What the hand feels on our rivet gun is this skin, moulded directly over a firm TPU core. Distances count along the grip from its mouth.

The core is 22.5 mm across from 18 to 106 mm, between steps of 25.5 mm diameter in front and 28.5 mm behind; finish flush with both. Ribs on its top and bottom must show through. Each has round ends and is 15 mm across the grip and 4.8 mm along it at 8 mm from the axis, tapering 2° a side outward, with centres at 26, 35, 53, 62, 71, 89 and 98 mm. Bridges 6 mm wide join 35 to 53 and 71 to 89, each with a diamond, 7.5 mm along by 13.5 mm across, in its middle. Inner corners and diamond tips have 1.2 mm radii.

A gloved, often wet hand pushes with up to 282 N. Two per tool, 40,000 a year.

The hand wants something soft and the core already gives the strength, so I use TPE of 60 Shore A, overmoulded.

Inside, the skin simply takes the core's shape. Ending at the two steps gives it full edges instead of feathered ones that would peel. The ribs pass through it as windows, which lock it against sliding and twisting without relying on the bond alone.

The outside is mine to shape. It swells from 25.5 mm at the front to 28.5 mm at 41 mm, narrows to 26.5 mm at 74 mm, and returns to 28.5 mm at the rear step. The palm settles in the waist and the swellings resist sliding. The skin is therefore 1.5 mm thick at the front, about 3 mm at the swellings and 2 mm at the waist: enough to cushion, and thin enough to fill and cool evenly.

The part in CadQuery (millimetres):

```python
"""Grip skin. The soft second shot, 60 Shore A, moulded over the core where the hand bears."""

import math

import cadquery as cq

TUBE_D = 16
GRIP_L = 126
GRIP_ROWS = [(0, 20.5), (18, 25.5), (41, 28.5), (74, 26.5), (106, 28.5), (GRIP_L, 31.8)]  # place, diameter
SKIN_FROM, SKIN_TO = 18, 106
CORE_D = 22.5
PAD_PITCH, PAD_L, PAD_W, WAIST_W, NUB_L, NUB_W, PAD_R, PAD_DRAFT = 9, 15, 4.8, 6, 13.5, 7.5, 1.2, 2


def grip_form(start=0, end=GRIP_L):
    """The grip's swelling outline, solid, between two places along it."""
    outline = [(x, d / 2) for x, d in GRIP_ROWS]
    form = (
        cq.Workplane("XY")
        .lineTo(*outline[0])
        .spline(outline[1:], includeCurrent=True)
        .lineTo(GRIP_L, 0)
        .close()
        .revolve(360, (0, 0, 0), (1, 0, 0))
    )
    length = cq.Workplane("YZ", origin=(start, 0, 0)).rect(GRIP_L, GRIP_L).extrude(end - start)
    return form.intersect(length)


def grip_pads():
    """Three bars and two H-shaped pads; they stand through the skin and key it."""
    middle = (SKIN_FROM + SKIN_TO) / 2
    plane = cq.Workplane("XY", origin=(middle, 0, TUBE_D / 2))

    inner, outer = PAD_PITCH - PAD_W / 2, PAD_PITCH + PAD_W / 2
    shoulder = (PAD_L - PAD_W) / 2  # where the round ends begin
    waist = WAIST_W / 2
    slope = math.atan2(NUB_L, NUB_W)
    foot = NUB_W / 2 * (1 - WAIST_W / NUB_L)  # where the nub meets the waist
    foot_t = PAD_R * math.tan(slope / 2)
    foot_x, foot_y = foot - foot_t * math.cos(slope), waist + foot_t * math.sin(slope)
    tip_x = PAD_R * math.sin(slope)
    tip_y = NUB_L / 2 - tip_x * math.tan(slope)

    # one side of the H, each line's end followed by the end of its rounding
    side = [
        ((outer, shoulder), (inner, shoulder)),
        ((inner, waist + PAD_R), (inner - PAD_R, waist)),
        ((foot + foot_t, waist), (foot_x, foot_y)),
        ((tip_x, tip_y), (-tip_x, tip_y)),
        ((-foot_x, foot_y), (-foot - foot_t, waist)),
        ((PAD_R - inner, waist), (-inner, waist + PAD_R)),
        ((-inner, shoulder), (-outer, shoulder)),
    ]
    outline = plane.moveTo(outer, -shoulder)
    for sign in (1, -1):
        for (line_x, line_y), (arc_x, arc_y) in side:
            outline = outline.lineTo(sign * line_x, sign * line_y).tangentArcPoint(
                (sign * arc_x, sign * arc_y), relative=False
            )
    pad = outline.close().extrude(TUBE_D / 2, taper=PAD_DRAFT)

    bars = (
        plane.rarray(4 * PAD_PITCH, 1, 3, 1)
        .slot2D(PAD_L, PAD_W, 90)
        .extrude(TUBE_D / 2, taper=PAD_DRAFT)
    )
    pads = bars.union(pad.translate((-2 * PAD_PITCH, 0, 0))).union(pad.translate((2 * PAD_PITCH, 0, 0)))
    return pads.union(pads.mirror("XY"))  # the same pads below


core = cq.Workplane("YZ").circle(CORE_D / 2).extrude(GRIP_L)
skin = grip_form(SKIN_FROM, SKIN_TO).cut(core).cut(grip_pads())

result = skin
```
